Mud, crop tips and wash water must be kept off the motor mounting at the end of each drone arm. Please design the fairing that closes it from below and around.

Datum: the motor's axis on the arm's axis, x outward, z up.

- Arm: a 55 mm tube that arrives from −x.
- Clamp: a block 96 × 86 mm up to z 33, with a keel down to z −35.5 and M5 threads in it at x ±24.
- Motor base: a fixed flange 120 mm across on top of the clamp, from z 33 up.
- Motor bell: 137 mm across, turning, lower rim at z 51.
- Speed controller: a box 76 mm wide on top of the tube, from z 29 up, ending at x −78.5.
- Rear arms only: a cable way of 14 mm at the centre, a 10 mm hose down through the floor at x 64, and a hanging atomizer of about 1 kg screwed up through the fairing to the same threads.

One shape for all four arms, 4,000 a year. Sun and farm chemicals.

A deep, closed shape in thousands points to injection moulding. Glass-filled PA6 is stiff enough at 2.5 mm, and the sides have 1.5° of draft.

Round the motor, the wall has an outer radius of 74 mm and rises to z 55. It overlaps the bell's rim by 4 mm, with a gap of about 3 mm for the turning bell.

Toward the arm it draws out into a neck. Its slot fits round the tube and widens above to let in the controller's box. The fairing can therefore go on from below after the motor and controller are mounted.

The floor's inner face meets the clamp's keel at z −35.5. On the rear arms, the two screws pinch the floor between keel and atomizer bracket, so they carry the atomizer and the plastic is only squeezed. Squeezed nylon creeps, and the screws then lose pull, so their threads are locked with adhesive, which keeps them from shaking loose. The same goes for the front arms, where the two screws squeeze the floor alone and hold up the fairing. From that flat, the underside slopes up on all sides.

All holes are moulded in. The front arms use neither the cable opening nor the hose opening. The clamp and the tube close the first, but the second, about 17 mm wide, would let in mud and wash water. A rubber plug closes it there, and on the rear arms a grommet fills the 3.5 mm round the hose.

The floor also needs drains: with the hose opening shut and the arm level, water that gets in past the bell would stand up to 7.5 mm deep round the keel before it ran out under the tube. Two 5 mm holes through the floor at x ±37, just outside the atomizer bracket, let out all but the last 0.4 mm. There is one toward each end, as an arm may tilt either way. A wash jet from straight below can still get in through them, but that water runs out again.

The part in build123d (millimetres):

```python
"""Pod."""

from functools import cache
from math import acos, atan2, cos, degrees, hypot, radians, sin, tan
from build123d import *

SIDES = (1, -1)
TUBE_D = 55
MOUNT_HALF = 47
CAP_KEEL = -35.5
POD_R, POD_TOP, POD_WALL, POD_FLOOR, POD_NECK, POD_NOSE, POD_BLEND, POD_DRAFT = 74, 55, 2.5, -38, -105, 104, 4, 1.5
POD_HALF, POD_NOSE_HALF, POD_NECK_HALF, POD_COLLAR_R, POD_BROW = 49, 24, 45, 32.5, (72, 15)  # from this x the rim falls to the nose, by this angle
KEEL, BILGE, KEEL_RISE = (33, 14), 35, (14, 22)  # half the flat at the point of the underside; its slopes to the sides, the nose and the neck
KEEL_BOLTS = [(side * 24, 0) for side in SIDES]  # threads locked with adhesive, as the squeezed floor creeps
CHEVRON, CHEVRON_FALL, SOFFIT = (12, 36, 30), (25, 3), 22  # x, z and radius at the apex of the guard's lower edge; its slopes to the nose and the neck, and in to the hull
HOSE_HOLE_X, LEAD_HOLE_D = 64, 14  # the hose's hole takes a rubber plug on the front arms, a grommet on the rear ones
DRAIN_D, DRAINS = 5, [(side * 37, 0) for side in SIDES]  # just outside the atomizer's bracket
ESC_W = 76
SHUT_OFF = 3.5  # the lean of faces on which the halves of a mould meet
X = Vector(1, 0, 0)
Z = Vector(0, 0, 1)
CUT = Mode.SUBTRACT


def outline(corners):
    """A flat face through corners (x, y) or (x, y, radius)."""
    points, turns = [Vector(c[0], c[1]) for c in corners], []
    for k, corner in enumerate(corners):
        here, radius = points[k], corner[2] if len(corner) > 2 else 0
        back, on = (points[k - 1] - here).normalized(), (points[(k + 1) % len(points)] - here).normalized()
        half = acos(max(-1, min(1, back.dot(on)))) / 2
        leg = radius / tan(half) if radius else 0
        turns.append((here + back * leg, here + (back + on).normalized() * (radius / sin(half) - radius) if radius else None, here + on * leg))
    edges = []
    for (start, middle, end), following in zip(turns, turns[1:] + turns[:1]):
        if middle is not None:
            edges.append(Edge.make_three_point_arc(start, middle, end))
        if (following[0] - end).length > 1e-5:
            edges.append(Edge.make_line(end, following[0]))
    face = Face(Wire(edges))
    return face if face.normal_at().Z > 0 else Face(Wire([e.reversed() for e in edges[::-1]]))


def both_sides(half):
    """The corners of an outline that is symmetric about x = 0."""
    return [*half, *[(-c[0], *c[1:]) for c in half[::-1] if c[0]]]


def raise_up(corners, z0, z1, draft=0, mode=Mode.ADD, plane=Plane.XY, at=(Location(),)):
    """Extrudes an outline from z0 to z1, once for each place; with draft it narrows on the way."""
    faces = [place * (plane.offset(z0) * outline(corners)) for place in at]
    extrude([face if z1 > z0 else -face for face in faces], abs(z1 - z0), taper=draft, mode=mode)


def post(d, z0, z1, draft=0, mode=Mode.ADD, at=((0, 0),)):
    """Round posts or holes, d across at z0."""
    profile = [(0, z0), (d / 2, z0), (d / 2 - abs(z1 - z0) * tan(radians(draft)), z1), (0, z1)]
    add([Pos(x, y) * Solid.revolve(Plane.XZ * outline(profile), 360, Axis.Z) for x, y in at], mode=mode)


def creases(solid):
    """The edges at which two faces meet at 35 degrees or more."""
    normals = {}
    for face in solid.faces():
        for edge in face.edges():
            normals.setdefault(edge, []).append(face.normal_at(edge @ 0.5))
    return [edge for edge, pair in normals.items() if pair[0].get_angle(pair[-1]) >= 35]


def underside(x_rise, y_rise, point):
    """A facet that looks down, and rises along x and y by these angles."""
    return Plane(point, z_dir=(tan(radians(x_rise)), tan(radians(y_rise)), -1))


def trimmed(solid, planes):
    """What lies a blend's radius behind the planes and their mirror images."""
    for plane in planes:
        for side in SIDES if abs(plane.z_dir.Y) > 1e-6 else (1,):
            origin, normal = (Vector(v.X, side * v.Y, v.Z) for v in (plane.origin, plane.z_dir))
            solid = solid.split(Plane(origin, z_dir=normal).offset(-POD_BLEND), keep=Keep.BOTTOM)
    return solid


def flank(x, y):
    """The normal of the line from (x, y) that touches the round of the guard."""
    return X.rotate(Axis.Z, degrees(atan2(y, x) + acos(POD_R / hypot(x, y)) * (1 if x > 0 else -1)))


POD_FLANKS, POD_STOCK = [flank(POD_NOSE, POD_NOSE_HALF), flank(POD_NECK, POD_NECK_HALF)], POD_TOP + 20
NOSE_FACE, NECK_FACE, NOSE_FLANK = (Plane(out * reach + Z * POD_TOP, z_dir=out - Z * tan(radians(lean)))
                                    for out, reach, lean in ((X, POD_NOSE, POD_DRAFT), (-X, -POD_NECK, SHUT_OFF), (POD_FLANKS[0], POD_R, POD_DRAFT)))
BILGES = [underside(0, 0, (0, 0, POD_FLOOR)), underside(0, BILGE, (0, KEEL[1], POD_FLOOR)), underside(KEEL_RISE[0], 0, (KEEL[0], 0, POD_FLOOR))]
NECK_BILGE = underside(-KEEL_RISE[1], 0, (-KEEL[0], 0, POD_FLOOR))
POD_RIM = underside(-POD_BROW[1], 0, (POD_BROW[0], 0, POD_TOP)).reverse()


def pod_guard():
    """It is round about the motor, drawn out to the nose and the neck, and undercut by a chevron on each side."""
    r = POD_R - POD_BLEND / cos(radians(POD_DRAFT)) + (POD_STOCK - POD_TOP) * tan(radians(POD_DRAFT))
    meet = (POD_FLANKS[0] + POD_FLANKS[1]) * (r / (1 + POD_FLANKS[0].dot(POD_FLANKS[1])))
    nose, neck = ((x, (r - x * out.X) / out.Y) for x, out in zip((POD_NOSE - POD_R + r, POD_NECK + POD_R - r - 5), POD_FLANKS))
    half = [nose, (meet.X, meet.Y, r), neck]
    soffit = Plane((CHEVRON[0], POD_R, CHEVRON[1]), x_dir=X, z_dir=(0, -1, -tan(radians(SOFFIT))))
    legs = [(reach, POD_BLEND - abs(reach) * tan(radians(fall))) for reach, fall in zip((150, -150), CHEVRON_FALL)]
    with BuildPart() as guard:
        add(Solid.extrude_taper(outline([*half, *((x, -y, *radius) for x, y, *radius in half[::-1])]), Z * (POD_STOCK - POD_FLOOR), POD_DRAFT).mirror(Plane.XY.offset(POD_STOCK / 2)))
        raise_up([legs[0], (0, POD_BLEND, CHEVRON[2]), legs[1], (-150, -150), (150, -150)], -40, 120, mode=CUT, plane=soffit)
        split(bisect_by=Plane.ZX)
        mirror(about=Plane.ZX)
    return trimmed(guard.part.solid(), [*BILGES, NECK_FACE])


def pod_hull():
    """Flat sides, and four slopes that run down to a flat under the motor."""
    block = Solid.make_box(400, 400, POD_STOCK + 100, Plane((-200, -200, -100)))
    sides = [underside(0, 87, (0, POD_HALF, 20)), Plane((-MOUNT_HALF - 6, POD_HALF, 20), z_dir=(-0.8, 1, -0.15)), NOSE_FLANK.offset(-6), NOSE_FACE.offset(-6), NECK_FACE.offset(-12)]
    return trimmed(block, [*BILGES, NECK_BILGE, *sides])


def trough(r, lean, top):
    """The right half of a round-bottomed slot whose sides lean out."""
    return [(0, -r / sin(radians(lean)), r), (r / cos(radians(lean)) + top * tan(radians(lean)), top)]


def pod_collar():
    return trimmed(Solid.extrude(Plane.YZ * outline(both_sides(trough(POD_COLLAR_R - POD_BLEND, POD_DRAFT, POD_STOCK))), X * (POD_NECK - 20)), [NECK_FACE])


@cache
def pod_body(wall=0):
    """The closed shape, with its edges blended; with wall, the room inside it."""
    with BuildPart() as body:
        add((pod_guard() + pod_hull() + pod_collar()).solid().offset_3d(None, POD_BLEND - wall))
        fillet(creases(body.part), POD_BLEND - POD_WALL + wall)
    return body.part


POD_SLOT = both_sides([*trough(TUBE_D / 2 + 0.5, POD_DRAFT, 23), (ESC_W / 2 + 0.6, 27, 2), (ESC_W / 2 + 1.6, POD_TOP + 5)])


@cache
def make_pod():
    with BuildPart() as pod:
        add(pod_body())
        add(pod_body(POD_WALL), mode=CUT)
        for rim in (Plane.XY.offset(POD_TOP), POD_RIM):
            split(bisect_by=rim, keep=Keep.BOTTOM)
        raise_up(POD_SLOT, POD_NECK - 5, POD_NECK + 12, mode=CUT, plane=Plane.YZ)
        post(5.5, POD_FLOOR - 1, CAP_KEEL + 1, mode=CUT, at=KEEL_BOLTS)
        post(LEAD_HOLE_D, POD_FLOOR - 1, CAP_KEEL + 1, mode=CUT)
        post(LEAD_HOLE_D + 2, POD_FLOOR, -15, -3, CUT, [(HOSE_HOLE_X, 0)])
        post(DRAIN_D, POD_FLOOR, -15, -3, CUT, DRAINS)
    return pod.part


result = make_pod()
```
